Turning a knob moves a welding torch along a pipe through a rack; this part is the toothed shaft between the two. Heights are in mm along its own axis, from the level of the rack rod's axis, plus toward the knob.

What it meets:
- Rack: module 0.8, 20°, pitch line 6.8 from the shaft's axis
- Room for the teeth: a bore of 16, from -6.5 to +10
- Plain bushes: bore 6 from -12.5 to -6.5; bore 8 from 10 to 20 and from 63 to 73
- The block ends at -14, and nothing may stand out below it
- Knob: 48 across, bore 8, 13 deep from 73.5, held by a 3 mm cross pin at 79

The rack takes up to 160 N to move. The shaft enters from the knob's side before the upper bushes are fitted. Yearly need: 300.

A pitch line 6.8 from the axis at module 0.8 means 17 teeth. Their tips measure 15.2 mm, which leaves 0.4 mm all round in the 16 mm bore.

Teeth and shaft are one piece of C45, turned against the tailstock and then hobbed. The teeth are 12 wide, centred on the rack, whose own teeth are only about 8 wide at the pitch line, as the rod is round. At 160 N they see 160 / (8 × 0.8 × 0.3) = 83 MPa. Above them an 11 mm collar, smaller than the 11.6 mm root circle, lets the hob run out.

The collar's shoulder stops 0.1 mm short of the first upper bush, so the shaft can't lift out. A 5.95 mm tail below the teeth runs in the small bush and ends 0.5 mm inside the block. The teeth are thus held on both sides.

The long journal is 7.95 mm and ends 1 mm short of the bottom of the knob's bore. Its cross hole is 2.98 mm, a press fit for the pin.

The model, in CadQuery:

```python
"""Cross pinion."""

import math
import cadquery as cq

RUN = 0.05
LEAD_IN = 0.5
END_PLAY, CENTRE_D = 0.1, 3
SEAT = 0.02  # a hole for a bearing or a pressed pin is this much under size
MODULE, PINION_N, BACKLASH = 0.8, 17, 0.06
BLOCK_TOP = 20
BLOCK_BOTTOM = -14
PINION_FACE = 12
PINION_TAIL = 6
SHAFT_D = 8
STEM_SPIGOT = 10
STEM_TOP = 73
KNOB_BORE = 13
KNOB_PIN = 5.5
KNOB_GAP = 0.5
PIN_D = 3


def turned(profile):
    """Revolves the points (radius, z) about Z."""
    return cq.Workplane("XZ").polyline(profile).close().revolve(360, (0, 0, 0), (0, 1, 0))


def centre_hole(z):
    return turned([(0, z), (CENTRE_D / 2, z), (0, z - CENTRE_D / 2 / math.tan(math.radians(30)))])


def polar(r, degrees):
    return r * math.cos(math.radians(degrees)), r * math.sin(math.radians(degrees))


def gear_teeth(teeth, phase, z0, z1):
    """Involute teeth of MODULE at 20 degrees; one tooth points toward phase."""
    pitch = MODULE * teeth / 2
    base, tip, root = pitch * math.cos(math.radians(20)), pitch + MODULE, pitch - 1.25 * MODULE

    def involute(r):
        a = math.acos(min(base / r, 1))
        return math.tan(a) - a

    def half(r):
        return math.degrees((math.pi * MODULE / 2 - BACKLASH) / 2 / pitch + involute(pitch) - involute(r))

    middle = (base + tip) / 2
    gear = cq.Workplane("XY", origin=(0, 0, z0)).moveTo(*polar(root, phase - half(base)))
    for k in range(teeth):
        at = phase + 360 * k / teeth
        if k:
            gear = gear.lineTo(*polar(root, at - half(base)))
        gear = (
            gear.lineTo(*polar(base, at - half(base)))
            .threePointArc(polar(middle, at - half(middle)), polar(tip, at - half(tip)))
            .lineTo(*polar(tip, at + half(tip)))
            .threePointArc(polar(middle, at + half(middle)), polar(base, at + half(base)))
            .lineTo(*polar(root, at + half(base)))
        )
    return gear.close().extrude(z1 - z0)


def solid(profile):
    """An outer profile closed along the axis."""
    return [(0, profile[0][1]), *profile, (0, profile[-1][1])]


def journal(d, z0, z1):
    """A running diameter from its shoulder at z0 to its chamfered end at z1."""
    r = (d - RUN) / 2
    return [(r, z0), (r, z1 - math.copysign(LEAD_IN, z1 - z0)), (r - LEAD_IN, z1)]


PINION_COLLAR, PINION_SHOULDER = 5.5, BLOCK_TOP - STEM_SPIGOT - END_PLAY
CROSS_KNOB_Z = STEM_TOP + KNOB_GAP
CROSS_PINION_PROFILE = [
    *journal(PINION_TAIL, -PINION_FACE / 2, BLOCK_BOTTOM + 0.5)[::-1],
    (PINION_COLLAR, -PINION_FACE / 2),
    (PINION_COLLAR, PINION_SHOULDER),
    *journal(SHAFT_D, PINION_SHOULDER, CROSS_KNOB_Z + KNOB_BORE - 1),
]

pin_hole = (
    cq.Workplane("YZ", origin=(0, 0, CROSS_KNOB_Z + KNOB_PIN))
    .circle((PIN_D - SEAT) / 2)
    .extrude(SHAFT_D / 2, both=True)
)

result = (
    turned(solid(CROSS_PINION_PROFILE))
    .union(gear_teeth(PINION_N, 90, -PINION_FACE / 2, PINION_FACE / 2))
    .cut(pin_hole)
    .cut(centre_hole(CROSS_PINION_PROFILE[-1][1]))
)
```
